This floor tray of a window cleaning robot carries most of its units and ducts air from two turning pads to a central fan. Measured from the robot's middle and the glass, the pads turn at X ±68, with 36 mm air collars up to Z 22 and faces at Z 14.8 under 4 mm felt rings of 41 to 49 mm; a lid at Z 28 closes the ducts over a 2 mm gasket, the shell's 244 x 122 mm foot stands at Z 26, gear drives sit at Z 35.2, a board at Z 54.5, a 58 x 25 mm battery at (-67, -36.4), and 22.2 mm nozzles at Y ±45.2, Z 20.2, aimed outward and 35 degrees toward the glass. A 6 mm water tube crosses under the fan, a 3 mm rope at X -124.5 can snatch with 780 N, the air is damp, and 30,000 are needed yearly.

The tray must be tough and carry many seats, so it is one PC-ABS moulding. Everything opens up or down, the slanted nozzle recesses included, so the mould needs no side cores.

- The floor is 2.5 mm thick. Each pad collar turns in a 37.2 mm throat, 0.6 mm clear, beside a groove for the felt.
- The duct walls end at Z 26.6. That leaves 1.4 mm for the 2 mm gasket, a squeeze of 30 %.
- A 6.6 mm corridor between the ducts lets the water tube cross outside the air path.
- The rope eye has a 4.5 mm hole, a 5.2 mm bar and 7 mm of height: 780 / (2 x 5.2 x 7) = 11 MPa. Behind it two 2.2 mm ribs run to the duct, where they are 5 mm high: 780 / (2 x 2.2 x 5) = 35 MPa in plain tension.
- The battery lies in a shallow seat between low ribs.

The model, in CadQuery:

```python
"""Chassis."""

import math
import cadquery as cq

DRAFT = 0.75  # on hidden moulded faces
SKIRT_Z = 26  # foot of the shell's skirt
LENGTH, WIDTH, END_R, CORNER_R, SIDE_R = 244, 122, 140, 38, 1200  # the skirt's foot
ROPE_X = -124.5
CORNER_SCREWS, CORNER_BOSS_Z = [(105, -31), (-105, -31), (-105, 31)], 50.8  # chassis through shell into cover
WAIST_SCREWS, WAIST_BOSS_Z = [(x, y) for x in (-20.5, 20.5) for y in (-51.5, 51.5)], 33  # chassis to shell
WELL_T = 1.6  # floor of the wells that take the cover's bosses
PAD_X = 68
DISC_Z = 14.8
COLLAR_R = 18
FELT_R, FELT_T, FELT_SQUEEZE = (20.5, 24.5), 4, 0.3  # soft felt, SAE F-13: it presses with 9 N and drags with 0.05 N m
FELT_SEAT_Z = DISC_Z + FELT_T - FELT_SQUEEZE
BIG, SMALL = (2.9, 2.3, 3.2, 6), (2.2, 1.75, 2.5, 5)
FLOOR_Z, FLOOR_TOP = 18, 20.5
BILGE = [(5.4, FLOOR_Z), (0.4, 24.9), (0.3, SKIRT_Z)]  # inset and height, outside
LIP = [(2.75, SKIRT_Z - 0.5), (3.4, 29)]  # locates the skirt
BILGE_INSIDE = [(7, FLOOR_TOP), (4.7, 23.6), (4.6, 29.5)]
DUCT_R, DUCT_WALL, DUCT_TOP, DUCT_CORNER, CORRIDOR = 22.5, 1.8, 26.6, 6, 6.6
PLENUM_Z = 28
EYE_D, EYE_BAR, EYE_CHAMFER, EYE_Z, EYE_FLARE = 4.5, 5.2, 1, (21.5, 28.5), 8  # stops a fall of 3 m, 780 N
EYE_TIP = ROPE_X - EYE_D / 2 - EYE_BAR + 0.2  # a small flat, under the rope, takes the mould's gate
EYE_CHEEKS, EYE_CHEEK_T = 10, 2.5  # apart, and thick; they bear a pull across the eye
EYE_RIBS, EYE_RIB = 7, (2.2, 5)  # apart; thick, and high at the duct; they rise to the lip
SPEAKER_AT = (-102, 15)
SPEAKER_D = 20
GRILLE_R, GRILLE_HOLE = 5.9, 4.4  # the sound leaves through the gap between floor and pad
BATTERY_AT, BATTERY = (-67, -36.4), (58, 25, 28.6)
FOAM_CORNER = 2
BATTERY_SEAT_Z, BATTERY_RIB_TOP, BATTERY_PLAY = 20, 26.5, 0.4  # sunk into the floor, so that the pack can swell under the grip
WORM_Y, WORM_Z = -37, 36.5
MOTOR_X = -4
EARS_ON_PLENUM, EARS_ON_CHASSIS, EAR_Z = [(-24.5, 9), (-24.5, -9)], [(20.5, 17.8), (13, -46.5)], (35.2, 37.4)
MOTOR_D = 27.7
FAN_SCREWS = [(x, y) for x in (-15, 15) for y in (-38.2, 38.2)]
TANK_LUGS = [(37.3, 46.3), (108.8, -21.6)]
TANK_LUG_Z = (28.5, 30.3)
TUBE = (4, 6)
NOZZLE_AT, NOZZLE_TILT = (0, 45.2, 20.2), 35  # middle of its seat
NICHE_R, POD_WALL = 11.7, 1.9
NOZZLE_SCREWS = [(-7, -1), (7, -1)]
WIRE_WAY_R = 9.5
MAIN_Z = 54.5
MAIN_POSTS = [(-98, -19), (-30.2, -29.5)]
NOZZLES = [
    cq.Location((0, 0, 0), (0, 0, 1), turn) * cq.Location(NOZZLE_AT, (1, 0, 0), -90 - NOZZLE_TILT)
    for turn in (0, 180)
]  # z along the spray
PADS_AT = [(PAD_X, 0), (-PAD_X, 0)]


def slope(height, draft=DRAFT):
    return abs(height) * math.tan(math.radians(draft))


def placed(solid, at):
    return cq.Workplane(obj=cq.Compound.makeCompound([solid.moved(place) for place in at]))


def posts(places, d, z0, z1, draft=DRAFT):
    """Round posts or holes, d across at z0, that narrow toward z1."""
    height, start, along = abs(z1 - z0), cq.Vector(0, 0, z0), cq.Vector(0, 0, math.copysign(1, z1 - z0))
    if draft:
        post = cq.Solid.makeCone(d / 2, d / 2 - slope(height, draft), height, start, along)
    else:
        post = cq.Solid.makeCylinder(d / 2, height, start, along)
    return placed(post, [cq.Location((x, y, 0)) for x, y in places])


def holes(places, d, z0, z1, draft=0):
    return posts(places, d, z0, z1, draft)


def pilots(places, screw, z0, z1):
    """Holes for thread-forming screws that enter at z0, with a lead-in; the deep ones taper."""
    draft = 0.6 if abs(z1 - z0) > 8.5 else 0
    lead_in = holes(places, screw[1] + 0.7, z0, z0 + math.copysign(0.35, z1 - z0), 45)
    return holes(places, screw[1] + slope(z1 - z0, draft), z0, z1, draft).union(lead_in)


def turned(*profile, at=(cq.Location(),)):
    """Revolves an outline of (radius, height) about z."""
    solid = cq.Workplane("XZ").polyline(profile).close().revolve(360, (0, 0), (0, 1)).solids().val()
    return placed(solid, at)


def hoop(inner, outer, z0, z1, at=(cq.Location(),)):
    """A round wall that stands on z0 and thins toward z1."""
    lean = slope(z1 - z0)
    return turned((inner, z0), (outer, z0), (outer - lean, z1), (inner + lean, z1), at=at)


def rounded(width, height, radius):
    return cq.Sketch().rect(width, height).vertices().fillet(radius)


def on_drives(places):
    """Places of the drive's frame, for both drives, in the robot's."""
    return [(s * (PAD_X + x), s * y) for s in (1, -1) for x, y in places]


def quarter(inset=0):
    """The skirt's foot from an end to the waist, drawn in: three arcs that run into each other."""
    end, side = cq.Vector(LENGTH / 2 - END_R, 0), cq.Vector(0, WIDTH / 2 - SIDE_R)
    across = side - end
    a, b, c = END_R - CORNER_R, SIDE_R - CORNER_R, across.Length
    first = math.atan2(across.y, across.x) + math.acos((a * a + c * c - b * b) / (2 * a * c))
    corner = end + cq.Vector(a * math.cos(first), a * math.sin(first))
    second = math.atan2(corner.y - side.y, corner.x - side.x)
    arcs = ((end, END_R, 0, first), (corner, CORNER_R, first, second), (side, SIDE_R, second, math.pi / 2))
    return [
        [centre + cq.Vector((r - inset) * math.cos(t), (r - inset) * math.sin(t)) for t in (t0, (t0 + t1) / 2, t1)]
        for centre, r, t0, t1 in arcs
    ]


def outline(inset, z):
    (nose, _, a), (_, b, c), (_, _, waist) = quarter(inset)
    arcs = [
        ((a, 1, -1), (nose, 1, 1), (a, 1, 1)),
        ((a, 1, 1), (b, 1, 1), (c, 1, 1)),
        ((c, 1, 1), (waist, 1, 1), (c, -1, 1)),
        ((c, -1, 1), (b, -1, 1), (a, -1, 1)),
    ]
    return cq.Wire.assembleEdges([
        cq.Edge.makeThreePointArc(*(cq.Vector(s * sx * p.x, s * sy * p.y, z) for p, sx, sy in arc))
        for s in (1, -1)
        for arc in arcs
    ])


def tub(levels):
    """A solid through the skirt's outline, drawn in by an inset at each height."""
    return cq.Workplane(obj=cq.Solid.makeLoft([outline(*level) for level in levels], True))


def duct_plan(inset, z):
    """A duct, from the pad to the corridor under the fan."""
    x, r, corner = CORRIDOR / 2 + inset, DUCT_R - inset, DUCT_CORNER - inset
    return (
        cq.Workplane(origin=(0, 0, z))
        .moveTo(PAD_X, -r)
        .threePointArc((PAD_X + r, 0), (PAD_X, r))
        .lineTo(x + corner, r)
        .tangentArcPoint((x, r - corner), relative=False)
        .lineTo(x, corner - r)
        .tangentArcPoint((x + corner, -r), relative=False)
        .close()
    )


def hoods():
    """What rises over the nozzles inside the chassis."""
    hood = turned((0, -POD_WALL), (NICHE_R + POD_WALL, -POD_WALL), (NICHE_R + POD_WALL, 20), (0, 20), at=NOZZLES)
    return hood.intersect(tub([(6.5, FLOOR_Z + 1), (3, 24), (3.7, 34)]))


def niches():
    """The nozzles' recesses, which open downward."""
    return turned((0, 0), (NICHE_R, 0), (NICHE_R + slope(25), 25), (0, 25), at=NOZZLES)


def seat_windows():
    """Upright windows in the nozzles' slanted seats, long enough for tube, plug and screws to pass square to the seat."""
    tilt, near, far = math.radians(NOZZLE_TILT), TUBE[1] / 2 + 0.4, -WIRE_WAY_R - 0.6
    windows = []
    for place in NOZZLES:
        for (u, v), width, span in (
            ((0, (near + far) / 2), 2 * near, near - far),
            *((at, SMALL[2], SMALL[2]) for at in NOZZLE_SCREWS),
        ):
            x, y, z = (place * cq.Location((u, v, -POD_WALL / 2))).toTuple()[0]
            length = span * math.sin(tilt) + POD_WALL * math.cos(tilt) + 0.2
            windows.append(
                cq.Workplane(origin=(x, y, z + span / 2 + 3))
                .placeSketch(rounded(width + 0.2, length, width / 5))
                .extrude(-span - 6, taper=DRAFT)
            )
    return windows


def lug_plan(end, z):
    """The rope eye's outline, from its tip to x = end."""
    radius, flare = EYE_D / 2 + EYE_BAR, math.radians(EYE_FLARE)
    half = (end - ROPE_X + radius / math.sin(flare)) * math.tan(flare)
    touch, tip = math.pi / 2 + flare, math.pi - math.acos((ROPE_X - EYE_TIP) / radius)
    a, b, c = [(ROPE_X + radius * math.cos(t), radius * math.sin(t)) for t in (touch, (touch + tip) / 2, tip)]
    return (
        cq.Workplane(origin=(0, 0, z))
        .moveTo(end, half)
        .lineTo(*a)
        .threePointArc(b, c)
        .lineTo(c[0], -c[1])
        .threePointArc((b[0], -b[1]), (a[0], -a[1]))
        .lineTo(end, -half)
        .close()
    )


def rope_eye():
    """A lug that flares into the end wall, on two cheeks; outside the skirt it is thicker."""
    start, wall = ROPE_X - (EYE_D / 2 + EYE_BAR) / 2, -LENGTH / 2 + 6.5
    slant = (
        cq.Workplane("XZ")
        .polyline([(ROPE_X + 1.2, FLOOR_Z - 1), (ROPE_X - 6, FLOOR_Z + 5), (ROPE_X - 6, FLOOR_Z - 1)])
        .close()
        .extrude(20, both=True)
    )
    cheeks = (
        cq.Workplane(origin=(0, 0, EYE_Z[0]))
        .pushPoints([((start + wall) / 2, side * EYE_CHEEKS / 2) for side in (-1, 1)])
        .rect(wall - start, EYE_CHEEK_T)
        .extrude(FLOOR_Z - EYE_Z[0], taper=DRAFT)
        .cut(slant)
    )
    lug = lug_plan(wall, SKIRT_Z).extrude(EYE_Z[0] - SKIRT_Z, taper=1)
    bow = lug_plan(-LENGTH / 2 - 0.4, SKIRT_Z).extrude(EYE_Z[1] - SKIRT_Z, taper=3)
    return lug.union(cheeks).union(bow)


pads = [cq.Location((x, y, 0)) for x, y in PADS_AT]

pods = turned((0, -22), (NICHE_R + POD_WALL, -22), (NICHE_R + POD_WALL, 0), (0, 0), at=NOZZLES).cut(
    cq.Workplane(origin=(0, 0, FLOOR_TOP - 0.5)).box(200, 200, 100, centered=(True, True, False))
)

ducts = (
    duct_plan(0, FLOOR_TOP)
    .extrude(DUCT_TOP - FLOOR_TOP, taper=DRAFT)
    .cut(duct_plan(DUCT_WALL - slope(DUCT_TOP - FLOOR_TOP), DUCT_TOP).extrude(FLOOR_TOP - DUCT_TOP, taper=DRAFT))
    .mirror("YZ", union=True)
)

# ties lead the rope's pull from the end wall to the duct
wall, duct, low, high = -LENGTH / 2 + 4.2, -PAD_X - DUCT_R + 1, FLOOR_TOP + EYE_RIB[1], LIP[1][1]
above = (
    cq.Workplane("XZ")
    .polyline([(2 * wall - duct, 2 * high - low), (2 * duct - wall, 2 * low - high), (2 * duct - wall, 2 * high - low)])
    .close()
    .extrude(20, both=True)
)
ties = (
    cq.Workplane(origin=(0, 0, FLOOR_TOP))
    .pushPoints([((wall + duct) / 2, side * EYE_RIBS / 2) for side in (-1, 1)])
    .rect(duct - wall, EYE_RIB[0])
    .extrude(high - FLOOR_TOP, taper=DRAFT)
    .cut(above)
)

chassis = tub(BILGE).union(tub(LIP)).union(rope_eye()).cut(tub(BILGE_INSIDE))
mouth, (low, high) = EYE_D / 2 + EYE_CHAMFER, EYE_Z
chassis = chassis.cut(
    turned(
        (0, low),
        (mouth, low),
        (EYE_D / 2 + 0.05, low + EYE_CHAMFER),
        (EYE_D / 2, SKIRT_Z),
        (EYE_D / 2 + 0.05, high - EYE_CHAMFER),
        (mouth, high),
        (0, high),
        at=[cq.Location((ROPE_X, 0, 0))],
    )
)
chassis = (
    chassis.union(ties)
    .union(pods)
    .union(hoods())
    .cut(turned((0, -24), (NICHE_R, -24), (NICHE_R, -POD_WALL), (0, -POD_WALL), at=NOZZLES))
    .cut(niches())
)
for window in seat_windows():
    chassis = chassis.cut(window)
chassis = chassis.union(ducts)

# throats, with a groove for the felt
groove = turned(
    (FELT_R[0] - 0.1, FLOOR_Z),
    (FELT_R[1] + 0.2, FLOOR_Z),
    (FELT_R[1] + 0.1, FELT_SEAT_Z),
    (FELT_R[0], FELT_SEAT_Z),
    at=pads,
)
chassis = (
    chassis.union(hoop(COLLAR_R + 0.6, FELT_R[0] - 0.1, FLOOR_Z, DISC_Z + 1, at=pads))
    .union(hoop(FELT_R[1] + 0.2, FELT_R[1] + 1.7, FLOOR_Z, DISC_Z + 1.5, at=pads))
    .cut(groove)
    .cut(holes(PADS_AT, 2 * COLLAR_R + 1.2, FLOOR_Z, FLOOR_TOP))
)

# bosses for plenum lid, fan, drives and tank
for places, top in (
    (FAN_SCREWS + on_drives(EARS_ON_PLENUM), PLENUM_Z),
    (on_drives(EARS_ON_CHASSIS), EAR_Z[0]),
    (TANK_LUGS, TANK_LUG_Z[0]),
):
    chassis = chassis.union(posts(places, BIG[3] + 0.2, FLOOR_TOP, top))
    chassis = chassis.cut(pilots(places, BIG, top, FLOOR_TOP - 0.4))

# posts for the main board, cored from below
chassis = (
    chassis.union(posts(MAIN_POSTS, 7, FLOOR_TOP, MAIN_Z))
    .cut(holes(MAIN_POSTS, 4, FLOOR_Z, MAIN_Z - 8, DRAFT))
    .cut(pilots(MAIN_POSTS, SMALL, MAIN_Z, MAIN_Z - 6.5))
)

# wells for the screws that close the body
for places, top in ((CORNER_SCREWS, CORNER_BOSS_Z - WELL_T), (WAIST_SCREWS, WAIST_BOSS_Z)):
    chassis = (
        chassis.union(posts(places, 9.2 + 2 * slope(top - FLOOR_TOP), FLOOR_TOP, top))
        .cut(holes(places, 6.2 + 2 * slope(top - 2 - FLOOR_Z), FLOOR_Z, top - 2, DRAFT))
        .cut(holes(places, BIG[2], top - 2, top))
    )

# speaker seat and grille
grille = [SPEAKER_AT] + [
    (SPEAKER_AT[0] + GRILLE_R * math.cos(i * math.pi / 3), SPEAKER_AT[1] + GRILLE_R * math.sin(i * math.pi / 3))
    for i in range(6)
]
speaker_seat = hoop(
    SPEAKER_D / 2 + 0.1, SPEAKER_D / 2 + 1.3, FLOOR_TOP, FLOOR_TOP + 2.5, at=[cq.Location((*SPEAKER_AT, 0))]
)
chassis = chassis.union(speaker_seat).cut(holes(grille, GRILLE_HOLE, FLOOR_Z, FLOOR_TOP))

# ribs under the motors, and round the battery's seat
cradles = (
    cq.Workplane(origin=(0, 0, FLOOR_TOP))
    .pushPoints(on_drives([(MOTOR_X - x, WORM_Y - 1.5) for x in (6, 18, 30)]))
    .rect(1.6, 33)
    .extrude(WORM_Z - MOTOR_D / 2 - 0.3 - FLOOR_TOP, taper=DRAFT)
)
end_ribs = (
    cq.Workplane(origin=(*BATTERY_AT, FLOOR_TOP))
    .pushPoints([(side * (BATTERY[0] / 2 + 1), -3) for side in (-1, 1)])
    .rect(1.4, 10)
    .extrude(BATTERY_RIB_TOP - FLOOR_TOP, taper=DRAFT)
)
side_rib = (
    cq.Workplane(origin=(*BATTERY_AT, FLOOR_TOP))
    .center(6, -BATTERY[1] / 2 - 1)
    .rect(BATTERY[0] / 2, 1.4)
    .extrude(BATTERY_RIB_TOP - FLOOR_TOP, taper=DRAFT)
)
seat = (
    cq.Workplane(origin=(*BATTERY_AT, BATTERY_RIB_TOP))
    .placeSketch(rounded(BATTERY[0] + 2 * BATTERY_PLAY, BATTERY[1] + 2 * BATTERY_PLAY, FOAM_CORNER))
    .extrude(BATTERY_SEAT_Z - BATTERY_RIB_TOP, taper=DRAFT)
)
chassis = chassis.union(cradles).union(end_ribs).union(side_rib).cut(seat)

result = chassis
```
